- Carries a small steel target on the piston of an air clamp, so that a sensor sees the piston at its lowest point.
- Datum: piston's top face, z up, x rearward from the piston's axis (mm).
- Piston: M3 thread, 6 deep, at x 16.5, y -3.
- Target: 9 mm diameter, 6 long, threaded M3 right through. Its middle must stand at z 81.3.
- Between them the rod slides through the cylinder cover: sintered bush 4 mm bore × 4 long, O-ring 4 × 1.5, 63 mm a stroke. The cover is put on over the rod before the target.
- Sensor: face at x 21.7, its middle at y -3, range 2 mm. It must see the target but never the rod.
- Air up to 6 bar on one side, grease on the other.
- Quantity: 800 a year.

The load is tiny: 6 bar on a 4 mm rod is about 7.5 N. What matters is a smooth surface through the O-ring and the right length. Stainless 303 turns well and needs no plating, so the rod is only turned and then ground to 3.97 mm for the 4 mm bush.

The plain length is 78.3 mm, which puts the middle of the 6 mm target at 81.3 mm. At this diameter the rod's surface stays 3.2 mm from the sensor, outside its 2 mm range, while the target comes within 0.7 mm.

Both ends are alike, so the rod cannot be fitted the wrong way round. Each has an M3 stud 5 mm long with a 2.3 mm relief at its root, so that the shoulder seats. The shoulders taper over 0.6 mm to lead the rod through bush and O-ring.

The part in build123d (millimetres):

```python
"""Trip rod. Rides on the piston, so that its signal holds for any opening angle the clamp is set to.

Origin on the rod's own axis (x 16.5, y -3 in the brief), at the piston's top face; z up.
"""

from build123d import *

PLAY = 0.03
TRIP_D = 4
TRIP_L = 78.3
TRIP_STUD = 5


def turned(outside, inside=(), about=Plane.XY):
    """A solid of revolution from (diameter, z) points, both lists running the same way."""
    inside = inside or [(0, outside[0][1]), (0, outside[-1][1])]
    points = list(dict.fromkeys((round(d / 2, 6), round(z, 6)) for d, z in [*outside, *reversed(inside)]))
    with BuildPart() as part:
        with BuildSketch(Plane(about.origin, x_dir=about.x_dir, z_dir=-about.y_dir)):
            Polygon(*points, align=None)
        revolve(axis=Axis(about.origin, about.z_dir))
    return part.part


def groove(d, z0, z1):
    add(turned([(40, z0), (40, z1)], [(d, z0), (d, z1)]), mode=Mode.SUBTRACT)


TRIP_RELIEF, TRIP_RELIEF_W = 2.3, 1.1
TRIP_END = [(2.3, -TRIP_STUD), (3, 0.35 - TRIP_STUD), (3, 0), (TRIP_D - 0.6, 0), (TRIP_D - PLAY, 0.6)]

with BuildPart() as rod:
    add(turned([*TRIP_END, *((d, TRIP_L - z) for d, z in reversed(TRIP_END))]))
    groove(TRIP_RELIEF, -TRIP_RELIEF_W, 0)
    groove(TRIP_RELIEF, TRIP_L, TRIP_L + TRIP_RELIEF_W)

result = rod.part
```
